Needed 500 times a year, this is the top deck of a small indoor robot and carries its message circuit, with surface-mounted infrared parts whose bodies, lenses apart, reach 19.9 mm from the centre. With x rearward and y to the right from that centre, a single pillar with an M2 stud holds it at (-11.5, -9.7), and five programming pins at 1.27 mm pitch along x are centred on (1.1, -17.1). Six phototransistors look outward every 60 degrees, anticlockwise from the front; their 0.45 mm square leads stand 2.54 mm apart across the spoke, centred 15.4, 15.4, 14.0, 15.3, 15.5 and 15.0 mm outward and 5.2, 3.8, 6.3, -3.3, 1.0 and -2.5 mm anticlockwise of it, and a finger presses with 10 N at (3.2, -12.0).

Infrared parts must look out past the edge, so the board should end just where their bodies do. They reach 19.9 mm, and a plain disc of 40 mm carries them all without a rim to shade them.

It is etched and routed from 1.6 mm FR4. The finger acts 14.9 mm from the pillar and makes 149 N mm there. A section across the board at the pillar is about 33 mm wide after the hole, so the stress averages 149 / 14 mm³, or 11 MPa. Close round the nut it is several times that, which FR4 still stands; sag matters more than strength.

The stud gets a 2.2 mm hole. The phototransistors' square leads measure 0.64 mm over the corners and get 0.85 mm holes, which lets bent leads drop in by hand. The programming pins get 0.7 mm. Everything else is soldered on the surface, so, vias apart, the board needs only these 18 holes.

The part in build123d (millimetres):

```python
"""Upper board."""

import math
from build123d import *

BOARD_D = 40
BOARD_T = 1.6
FINE_HOLE = 0.7
PORT_PITCH = 1.27  # the five programming holes of each board
UPPER_PORT = (1.1, -17.1)
POST_AT = (-11.5, -9.7)
POST_HOLE = 2.2
LAMP_PITCH = 2.54  # T-1 package
CHANNELS = [180 + 60 * k for k in range(6)]
EYE_AT = [(15.4, 5.2), (15.4, 3.8), (14.0, 6.3), (15.3, -3.3), (15.5, 1.0), (15.0, -2.5)]
EYE_HOLE = 0.85


def row(count, pitch):
    return [(k - (count - 1) / 2) * pitch for k in range(count)]


def on_rim(angle, outward, sideways=0):
    """x, y and heading of a part that looks outward at that angle."""
    c, s = math.cos(math.radians(angle)), math.sin(math.radians(angle))
    return outward * c - sideways * s, outward * s + sideways * c, angle


def moved(place, points):
    x, y, angle = place
    return [(x + u, y + v) for u, v, _ in (on_rim(angle, *point) for point in points)]


EYES = [on_rim(angle, *at) for angle, at in zip(CHANNELS, EYE_AT)]
LAMP_PINS = [(0, y) for y in row(2, LAMP_PITCH)]
PORT_PINS = [(x, 0) for x in row(5, PORT_PITCH)]

with BuildPart() as board:
    with BuildSketch():
        Circle(BOARD_D / 2)
    extrude(amount=BOARD_T)
    with Locations(POST_AT):
        Hole(POST_HOLE / 2)
    with Locations(*[at for eye in EYES for at in moved(eye, LAMP_PINS)]):
        Hole(EYE_HOLE / 2)
    with Locations(*moved((*UPPER_PORT, 0), PORT_PINS)):
        Hole(FINE_HOLE / 2)

result = board.part
```
